- Keeps a coil's end turns off one stator tooth; one sits at each end of every tooth.
- Datum: end face of the stack, with radii from the motor axis.
- Tooth: 9 mm wide, free between radii 32 and 52, its slots lined with 0.25 mm paper. The insulator must overlap that lining inside the slot.
- Twelve teeth, 30° apart. A 2.4 mm winding needle passes between neighbouring coils.
- Coil: 40 turns of two 0.75 mm wires, piling up 1.6 mm at the inner end and 6.3 mm at the outer.
- Terminal pins, at one end of the motor: 1.5 mm across, 10 mm long, at radius 53 and 5 mm to each side, starting 2 mm off the stack. Each is held by a knurl on its foot, which cuts 0.1 mm into the plastic. They pass into a board lying 9 mm off the stack.
- The rotor turns inside a 60 mm bore.
- Winding heat of class F (155 °C), then potting in epoxy.
- 144,000 a year.

PPS-GF40 stands the winding heat, and the quantity calls for injection moulding. One shape serves both ends of the motor; the pin bosses simply stay empty at one.

Skirts reach 5 mm into the slot, over the paper, with 0.05 mm play a side and a 0.9 mm wall. A 1.5 mm cap with rounded edges covers the tooth's end, so the wire bends without a sharp corner.

With the cap, the turns stand 3.1 mm high inside and 7.8 mm outside. The flanges are 6 and 9 mm high, so the coil can't spill over, and the board rests on the outer one. The sides stop short of the neighbour by 3 mm, which lets the needle through.

The two bosses are 5.5 mm high and seat each pin 3.5 mm deep. Slots above them leave room to wrap the wire. Most faces have 1° of draft.

CAD program (FreeCAD, mm):

```python
"""Tooth insulator. Its tooth points along +x; z = 0 is the end of the stack."""

from math import cos, radians, tan
import FreeCAD as App
import Part
from FreeCAD import Vector

STATOR_D = 118
TEETH = 12
TOOTH_W = 9
SHOE_BACK = 32
YOKE = 52
HALF_PITCH = 180 / TEETH
PAPER_T, LINER_L = 0.25, 5  # paper lines each slot from end to end, and the skirts of the insulators reach into it
LINER_T, LINER_PLAY, LINER_CAP, LINER_DRAFT, TERMINAL_GRIP = 0.9, 0.05, 1.5, 1, 0.01
INNER_FLANGE, LINER_FLANGE, INNER_FLANGE_U, OUTER_FLANGE_U = 6, 9, 31.7, 52.7
TERMINAL_U = 53
TERMINAL_V = 5
TERMINAL_D = 1.5
TERMINAL_FOOT = 2
TERMINAL_BOSS_D = 4.2
TERMINAL_BOSS_H = 5.5
LINER_OUT, LINER_SLOPE = PAPER_T + LINER_PLAY, tan(radians(LINER_DRAFT))
LINER_IN = LINER_OUT + LINER_T + LINER_L * LINER_SLOPE
COIL_GAP = 1.55
TERMINALS = [Vector(TERMINAL_U, side * TERMINAL_V, 0) for side in (-1, 1)]  # start and finish of the coil on the tooth along +x


def shape(points):
    """A closed outline through the corners."""
    return Part.makePolygon(points + [points[0]])


def pin(d, z_from, z_to, draft):
    """A drafted round boss, d across at z_to and wider toward z_from."""
    wide = d / 2 + (z_to - z_from) * tan(radians(draft))
    return Part.makeCone(wide, d / 2, z_to - z_from, Vector(0, 0, z_from))


def beside(u):
    """How far a coil or insulator reaches to the side of its tooth, at u from the axis."""
    return u * tan(radians(HALF_PITCH)) - COIL_GAP


def tooth_plan(u_in, u_out, z=0, inset=0):
    """The outline of an insulator at height z, with all its sides moved in by inset."""
    u_in, u_out = u_in + inset, u_out - inset
    side = inset / cos(radians(HALF_PITCH))
    v_in, v_out = beside(u_in) - side, beside(u_out) - side
    return shape([Vector(u_in, -v_in, z), Vector(u_out, -v_out, z), Vector(u_out, v_out, z), Vector(u_in, v_in, z)])


def drafted(u_in, u_out, height, draft):
    """A tooth plan that narrows away from z = 0."""
    inset = abs(height) * tan(radians(draft))
    return Part.makeLoft([tooth_plan(u_in, u_out), tooth_plan(u_in, u_out, height, inset)], True, True)


def rectangle(length, width, z):
    x, y = length / 2, width / 2
    return shape([Vector(-x, -y, z), Vector(x, -y, z), Vector(x, y, z), Vector(-x, y, z)])


def along_tooth(points):
    """A (y, z) outline, extruded from the axis along the tooth."""
    return Part.Face(shape([Vector(0, y, z) for y, z in points])).extrude(Vector(STATOR_D, 0, 0))


def coil_room():
    """The channel of an insulator that the wire lies in."""
    wall, cap = TOOTH_W / 2 + LINER_IN, TOOTH_W / 2 + LINER_IN - (LINER_L + LINER_CAP) * LINER_SLOPE
    spread = (LINER_L + LINER_FLANGE) * LINER_SLOPE
    u_in, u_out = SHOE_BACK + LINER_IN, YOKE - LINER_IN
    points = [(u_in, -LINER_L), (u_out, -LINER_L), (u_out + spread, LINER_FLANGE), (u_in - spread, LINER_FLANGE)]
    room = Part.Face(shape([Vector(x, -16, z) for x, z in points])).extrude(Vector(0, 32, 0))
    core = along_tooth([(-wall, -LINER_L), (wall, -LINER_L), (cap, LINER_CAP), (-cap, LINER_CAP)])
    top_edges = [e for e in core.Edges if e.BoundBox.XLength > 1 and e.CenterOfMass.z > 0]
    return room.cut(core.makeFillet(1.5, top_edges))


near = TOOTH_W / 2 + LINER_OUT
far = near + LINER_L * LINER_SLOPE
insulator = drafted(INNER_FLANGE_U, OUTER_FLANGE_U, LINER_FLANGE, LINER_DRAFT)
insulator = insulator.fuse(drafted(SHOE_BACK + LINER_OUT, YOKE - LINER_OUT, -LINER_L, LINER_DRAFT)).removeSplitter()
insulator = insulator.cut(coil_room())
insulator = insulator.cut(along_tooth([(-far, -LINER_L), (far, -LINER_L), (near, 0), (-near, 0)]))
insulator = insulator.cut(Part.makeBox(6, 20, LINER_FLANGE, Vector(SHOE_BACK - 3, -10, INNER_FLANGE)))

slot_w = TERMINAL_BOSS_D + 0.4
slot_inset = (LINER_FLANGE - TERMINAL_BOSS_H) * tan(radians(2))
wire_slot = Part.makeLoft([
    rectangle(8 - 2 * slot_inset, slot_w - 2 * slot_inset, TERMINAL_BOSS_H),
    rectangle(8, slot_w, LINER_FLANGE),
], True, True)
boss = pin(TERMINAL_BOSS_D - 0.2, 0, TERMINAL_BOSS_H, 1)
bore = (TERMINAL_D - TERMINAL_GRIP) / 2
hole = Part.makeCylinder(bore, TERMINAL_BOSS_H - 0.3 - TERMINAL_FOOT, Vector(0, 0, TERMINAL_FOOT))
lead_in = Part.makeCone(bore, bore + 0.2, 0.3, Vector(0, 0, TERMINAL_BOSS_H - 0.3))
for terminal in TERMINALS:
    insulator = insulator.cut(wire_slot.translated(terminal))
    insulator = insulator.fuse(boss.translated(terminal)).removeSplitter()
    insulator = insulator.cut(hole.translated(terminal)).cut(lead_in.translated(terminal))

result = insulator.removeSplitter()
Part.show(result)
```
